- Closes the front of a robot's wrist neck, keeps its gear oil in, and carries the end bearing of a drive shaft.
- Datum: the wrist's cross axis. The neck has a plain 68 mm bore from 34 to 52 mm ahead of it, in ductile iron.
- Bearing: 6201 with C4 clearance, 32 mm outside, 10 mm wide, starting at 34 mm. The shaft is 12 mm across and ends flush with the bearing at 44 mm.
- A bevel gear pushes the shaft forward with about 250 N at peak torque.
- The hand's forked frame swings past at 66 mm from the cross axis.
- It has to come out again for wrist repairs, and only its front face can be reached.
- Annual quantity: 300.

There is no room in front for a flange or screw heads: the cap's front corner, 52 mm ahead and 34 up, is already 62 mm from the cross axis, 4 short of the passing frame. So the cap is a plain plug, 18 mm long, pressed in with 0.05 mm of interference. The fit seals the oil and holds the 250 N of thrust.

The bearing's seat is 32 mm across and 10 deep, and its shoulder takes the thrust. Pressing the cap in closes the seat by about 0.015 mm, which the C4 bearing can give up. A recess 3 mm deeper keeps the shaft's end off the floor, and 5 mm of metal remain in front of it.

Two blind M8 threads in the front face, 11 mm deep and 50 mm apart, are meant for a puller. They stop short of the back, so no oil leaks through. The press fit sets their size: the pressure that closes the seat by 0.015 mm is about 38 MPa, and over 3,460 mm² at a friction of 0.15 it holds the cap with about 20 kN. That is 10 kN a screw. An M5 screw of class 8.8 bears only 8 kN, 2 too few; an M8 screw bears 21 kN. C45 is turned, and both seats are ground.

The part in CadQuery (millimetres):

```python
"""Neck cap. Z points forward; z = 0 is its back face, 34 mm ahead of the wrist's cross axis."""

import math
import cadquery as cq

PITCH = {3: 0.5, 4: 0.7, 5: 0.8, 6: 1.0, 8: 1.25, 10: 1.5, 12: 1.75, 16: 2.0, 20: 2.5, 24: 3.0}
TAP_DRILL = {3: 2.5, 4: 3.3, 5: 4.2, 6: 5, 8: 6.8, 10: 8.5, 12: 10.2, 16: 14, 20: 17.5, 24: 21}
LEAD_IN = 0.8  # chamfer of the rear edge, which enters the neck first


class Screws:
    """Screws of one joint: the points lie on the tapped face, and the heads bear one grip above it."""

    def __init__(self, size, length, grip, points):
        self.size = size
        self.length = length
        self.grip = grip
        self.points = points

    @property
    def depth(self):
        return math.ceil(self.length - self.grip + 2 * PITCH[self.size])


BEARINGS = {"6701": (12, 18, 4), "6201": (12, 32, 10), "6202": (15, 35, 11), "6705": (25, 32, 4), "6005": (25, 47, 12), "6008": (40, 68, 15), "6910": (50, 72, 12)}
CAP = (68, 18)


def tapped(body, screws):
    """Blind threads in the top face, drilled two pitches deeper than they are tapped."""
    return (
        body.faces(">Z").workplane(origin=(0, 0, 0))
        .pushPoints(screws.points)
        .cboreHole(TAP_DRILL[screws.size], screws.size, screws.depth, depth=screws.depth + 2 * PITCH[screws.size])
    )


CAP_PRESS, CAP_SEAT_R, CAP_SEAT_DEPTH = 0.05, BEARINGS["6201"][1] / 2, BEARINGS["6201"][2]  # the seat is at size: the press fit of the cap closes it by 0.015
PULLER_HOLES = Screws(8, 8, 0, [(0, -25), (0, 25)])  # the press fit can take 10 kN a screw to draw

cap = (
    cq.Workplane("XY")
    .circle((CAP[0] + CAP_PRESS) / 2)
    .extrude(CAP[1])
    .faces(">Z").edges().chamfer(1)
    .faces("<Z").edges().chamfer(LEAD_IN)
    .faces("<Z").workplane(origin=(0, 0, 0))
    .cboreHole(2 * 13, 2 * CAP_SEAT_R, CAP_SEAT_DEPTH, depth=13)
    .faces("<Z").edges(cq.selectors.RadiusNthSelector(0)).chamfer(0.5)
)
cap = tapped(cap, PULLER_HOLES)

result = cap
```
